Cover for the motor controller of a small radio-controlled truck. It keeps fingers and loose wires off the board while air still reaches the power parts. 10,000 are needed a year.

Datum: the centre of the board, at its underside; the leads leave toward −y.
- Board: 46 × 36 × 1.6 mm, on posts.
- Two holes of 2.7 mm, at (−19, −14) and (19, 14), take 2.2 × 8 mm tapping screws with 4.2 mm heads. The screws hold cover and board together, and at least 4 mm of each must enter its post.
- Keep 10 mm free above the board for components.
- Leads cross the −y side with their middles between x = −13 and x = 20.2, and reach up to 8.5 mm above the datum. The two battery leads, near x = ±3, are 3 mm thick, the motor's two are 2 mm, and the thin ones from x = 17 on are 1 mm. The outermost of these, at x = 20.2, crosses with its middle 4.5 mm above the datum.
- The power parts lie in the middle of the board and need openings above them.
- Light knocks and dust; no load but the screws' pull.

Since the cover carries only its screws' pull, a 1.2 mm ABS moulding is enough. It is a plain box, open below and drafted 1°, with its parting line on the rim. The inside is 47 × 37 mm at the rim, which leaves 0.5 mm round the board, and 11 mm high above it.

Two pillars reach down from the roof and stand on the board at its screw holes. Each is hollow from above, 5 mm wide at the top, and has a 1.5 mm floor for the screw's head. An 8 mm screw therefore passes 1.5 mm of cover and 1.6 mm of board, and 4.9 mm enters the post.

The −y wall has a notch from the rim up to 9.6 mm, about 36 mm wide, so the cover drops over leads that are already soldered. Its sides lean, so it forms without a slide. Its +x side stands at x = 21.6 at the rim and 20.9 at the notch's top. The outermost lead sets this: it reaches x = 20.7 at 4.5 mm up, where the side stands at x = 21.3 and clears it by 0.6 mm. With this side 1 mm further in, the wall would press on that lead by 0.4 mm.

Seven slots of 20 × 2 mm in the roof give 7 × 39 = 274 mm² for warm air.

CAD program (FreeCAD, mm):

```python
"""Controller cover. It stands on the board by its two screw pillars; the leads leave by the notch at the rear."""

import math

import FreeCAD as App
import Part
from FreeCAD import Vector

CLEAR = 2.4  # for 2.2 tapping screws
BOARD_T = 1.6
ESC_SIZE = (46, 36)
ESC_SCREWS = [(-19, -14), (19, 14)]
ESC_COVER_H, ESC_WALL = 11, 1.2

UP = Vector(0, 0, 1)


def inset(height, taper):
    return height * math.tan(math.radians(taper))


def rectangle(a, b, z, r):
    """A rounded rectangle at z, from -a to a and from -b to b."""
    corners = [(a - r, b - r, 0), (r - a, b - r, 90), (r - a, r - b, 180), (a - r, r - b, 270)]
    arcs = [Part.makeCircle(r, Vector(x, y, z), UP, start, start + 90) for x, y, start in corners]
    edges = []
    for arc, following in zip(arcs, arcs[1:] + arcs[:1]):
        edges += [arc, Part.makeLine(arc.Vertexes[-1].Point, following.Vertexes[0].Point)]
    return Part.Wire(edges)


def block(a, b, r, height, top_r):
    """A rounded block, drafted by 1 degree, with its top edges filleted."""
    d = inset(height, 1)
    solid = Part.makeLoft([rectangle(a, b, 0, r), rectangle(a - d, b - d, height, r - d)], True, True)
    return solid.makeFillet(top_r, [e for e in solid.Edges if e.CenterOfMass.z > height - 0.01])


def cover_notch():
    y = 1.5 - ESC_SIZE[1] / 2
    points = [(-14.6, 0), (21.6, 0), (20.9, 9.6), (-13.9, 9.6)]
    wire = Part.makePolygon([Vector(x, y, z) for x, z in points + points[:1]])
    solid = Part.Face(wire).extrude(Vector(0, -5, 0))
    upper = [e for e in solid.Edges if abs(e.Length - 5) < 1e-4 and e.CenterOfMass.z > 9]
    return solid.makeFillet(2, upper)


def slot(x, length, width, z, height):
    """A slot along y, centred on (x, 0)."""
    r = width / 2
    c = length / 2 - r
    wire = Part.Wire([
        Part.makeLine(Vector(x + r, -c, z), Vector(x + r, c, z)),
        Part.Arc(Vector(x + r, c, z), Vector(x, c + r, z), Vector(x - r, c, z)).toShape(),
        Part.makeLine(Vector(x - r, c, z), Vector(x - r, -c, z)),
        Part.Arc(Vector(x - r, -c, z), Vector(x, -c - r, z), Vector(x + r, -c, z)).toShape(),
    ])
    return Part.Face(wire).extrude(Vector(0, 0, height))


wide, long, top, t = ESC_SIZE[0] / 2 + 0.5, ESC_SIZE[1] / 2 + 0.5, BOARD_T + ESC_COVER_H, ESC_WALL
notch = cover_notch()
room = block(wide, long, 1.8, top, t / 2)
cover = block(wide + t, long + t, 3, top + t, 1.5 * t)
cover = cover.cut(room).cut(notch)

pillars, holes = [], []
pillar_h = top - BOARD_T
recess_h = top - BOARD_T - 0.3
for x, y in ESC_SCREWS:
    pillars.append(Part.makeCone(3.5 - inset(pillar_h, 2), 3.5, pillar_h, Vector(x, y, BOARD_T)))
    holes.append(Part.makeCone(2.5 - inset(recess_h, 1.5), 2.5, recess_h, Vector(x, y, top + t - recess_h)))
    holes.append(Part.makeCylinder(CLEAR / 2, top, Vector(x, y, 0)))
cover = cover.multiFuse(pillars).removeSplitter()

slots = [slot(4.4 * i, 20, 2, top, t) for i in range(-3, 4)]
for tool in holes + slots:
    cover = cover.cut(tool)

result = cover.removeSplitter()
Part.show(result)
```
